Inside a robot's plastic wheel coupler, a core has to join the servo's output to the wheel screw. Positions are along the axle from the robot's middle.

- Servo output: a 25-tooth spline, 4.95 mm over the teeth and 4.45 mm at the roots, ending at 38.5, with an M2 thread in its end. The servo's fixed nose is at 34.8.
- An M2 screw with a 3.8 mm head must be fitted from the wheel side.
- The wheel is held by an M5 x 10 screw whose flange seats on the hub at 58. It should nip the hub by 0.05 mm and then stop on this part.
- The hub's hole there is 6.8 mm across.
- The plastic coupler runs from 35.5 to 56, with a hexagon at least 11 mm across flats, and must neither turn nor be pushed toward the servo.
- Torque 0.44 N m; wheel load up to 84 N at 64.5.
- 8,000 a year.

Two threaded joints and a fine spline call for metal, and 8,000 round pieces a year suit a lathe: brass C360 from bar, with the spline broached from the open back.

The part starts at 35.1, 0.3 mm off the servo's nose. A spline that ran right to its blind floor would engage over about 3 mm, but would leave the broach no room for its chips. So a groove 5.2 mm across and 0.6 mm wide lies at the floor, from 37.9 to 38.5, and is turned before broaching; 2.45 mm of spline engages between the lead-in and the groove. Stall torque there is 0.44 / 0.00235 = 187 N, about 12 MPa on the teeth. A 2 mm web in front of the spline seats the M2 screw. The screw goes in through the M5 thread, whose 4.2 mm bore passes its head.

The front ends at 57.95, so the wheel screw closes the last 0.05 mm and stops on brass. The thread is 12 mm deep for a 10 mm screw.

Outside it steps from 9 to 7.5 to 6.6 mm. The two shoulders stop the plastic from being pushed toward the servo, and a knurl on the middle length stops it turning. A plain cylinder could slip, as only the plastic's shrinkage would hold the 0.44 / 0.00375 = 117 N at its surface. The knurl is straight, of 0.8 mm pitch, from 43 to 53: 28 grooves 0.3 mm deep, which load the plastic with 0.44 / 0.0036 / (28 x 0.3 x 10) = 1.5 MPa. It leaves 0.95 mm of wall round the thread, so it is rolled before the bore is drilled. Bending just ahead of the head is 84 x 23.5 / 37 = 53 MPa; at the thread's inner end, where the knurl leaves 6.9 mm, it is 84 x 18.55 / 23.4 = 67 MPa. Both are low for brass. The same load pries the part off the servo's end: with no help from the spline, the M2 screw would see 84 x 26 / 2.5 = 870 N, so that joint must be tested.

CAD program (FreeCAD, mm):

```python
"""Coupler insert. The brass horn: a 25-tooth 4.95 servo spline at the back, an M5 thread in front. Its knurl and its two shoulders key it in the coupler."""

import math
import FreeCAD as App
import Part
from FreeCAD import Vector

TRACK = 112
CUP_Z = 2
SERVO_NOSE = 34.8
SPLINE_END = 38.5
SPLINE_TEETH, SPLINE_D, SPLINE_ROOT_D = 25, 4.95, 4.45
COUPLER_END = TRACK / 2
HUB_NIP = 0.05                                              # the wheel screw squeezes the hub by this much, then stops on the horn
HORN_BACK, HORN_END, HORN_WEB = SERVO_NOSE + 0.3, COUPLER_END + CUP_Z - HUB_NIP, 2
HORN_HEAD_D, HORN_HEAD_END, HORN_D, HORN_NOSE_D = 9, 41, 7.5, 6.6
HORN_KNURL, KNURL_GROOVES, KNURL_DEPTH = (43, 53), 28, 0.3    # 0.8 pitch at half depth
RELIEF_D, RELIEF_L = 5.2, 0.6                               # room for the broach's chips at the spline's floor
HORN_BORE = 4.2
HORN_THREAD = 5
HORN_THREAD_L = 12
HORN_NOSE_L, HORN_SCREW_HOLE, SPLINE_PLAY = 3.5, 2.2, 0.02


def cylinder(d, z0, z1):
    return Part.makeCylinder(d / 2, z1 - z0, Vector(0, 0, z0))


def prism(points, height):
    return Part.Face(Part.makePolygon(points + points[:1])).extrude(Vector(0, 0, height))


def bore(d, mouth, floor, lead=0.3):
    """A straight hole with a lead-in at its mouth."""
    start = Vector(0, 0, mouth)
    way = Vector(0, 0, math.copysign(1, floor - mouth))
    hole = Part.makeCylinder(d / 2, abs(floor - mouth), start, way)
    return hole.fuse(Part.makeCone(d / 2 + lead, d / 2, lead, start, way))


def spline(grow, z, height):
    points = []
    for k in range(2 * SPLINE_TEETH):
        r = ((SPLINE_D, SPLINE_ROOT_D)[k % 2] + grow) / 2
        a = math.radians(k * 180 / SPLINE_TEETH)
        points.append(Vector(r * math.cos(a), r * math.sin(a), z))
    return prism(points, height)


def horn_outside():
    head = cylinder(HORN_HEAD_D, HORN_BACK, HORN_HEAD_END)
    body = cylinder(HORN_D, HORN_HEAD_END, HORN_END - HORN_NOSE_L)
    nose = cylinder(HORN_NOSE_D, HORN_END - HORN_NOSE_L, HORN_END - 0.2)
    tip = Part.makeCone(HORN_NOSE_D / 2, HORN_NOSE_D / 2 - 0.2, 0.2, Vector(0, 0, HORN_END - 0.2))
    return head.multiFuse([body, nose, tip]).removeSplitter()


horn = horn_outside()

# the knurl's grooves, 90 degrees between their flanks
groove = prism([Vector(HORN_D / 2 + KNURL_DEPTH, 0, HORN_KNURL[0]),
                Vector(HORN_D / 2, KNURL_DEPTH, HORN_KNURL[0]),
                Vector(HORN_D / 2 - KNURL_DEPTH, 0, HORN_KNURL[0]),
                Vector(HORN_D / 2, -KNURL_DEPTH, HORN_KNURL[0])], HORN_KNURL[1] - HORN_KNURL[0])
horn = horn.cut([groove.rotated(Vector(0, 0, 0), Vector(0, 0, 1), k * 360 / KNURL_GROOVES) for k in range(KNURL_GROOVES)])

horn = horn.cut(spline(SPLINE_PLAY, HORN_BACK, SPLINE_END - HORN_BACK))
horn = horn.cut(cylinder(RELIEF_D, SPLINE_END - RELIEF_L, SPLINE_END))      # turned before the spline is broached
horn = horn.cut(bore(SPLINE_ROOT_D, HORN_BACK, HORN_BACK + 1, 0.35))
horn = horn.cut(bore(HORN_THREAD, HORN_END, HORN_END - HORN_THREAD_L, 0.1))
horn = horn.cut(cylinder(HORN_BORE, SPLINE_END + HORN_WEB, HORN_END))       # the spline screw goes in through the thread
horn = horn.cut(cylinder(HORN_SCREW_HOLE, 0, HORN_END))

result = horn.removeSplitter()
Part.show(result)
```
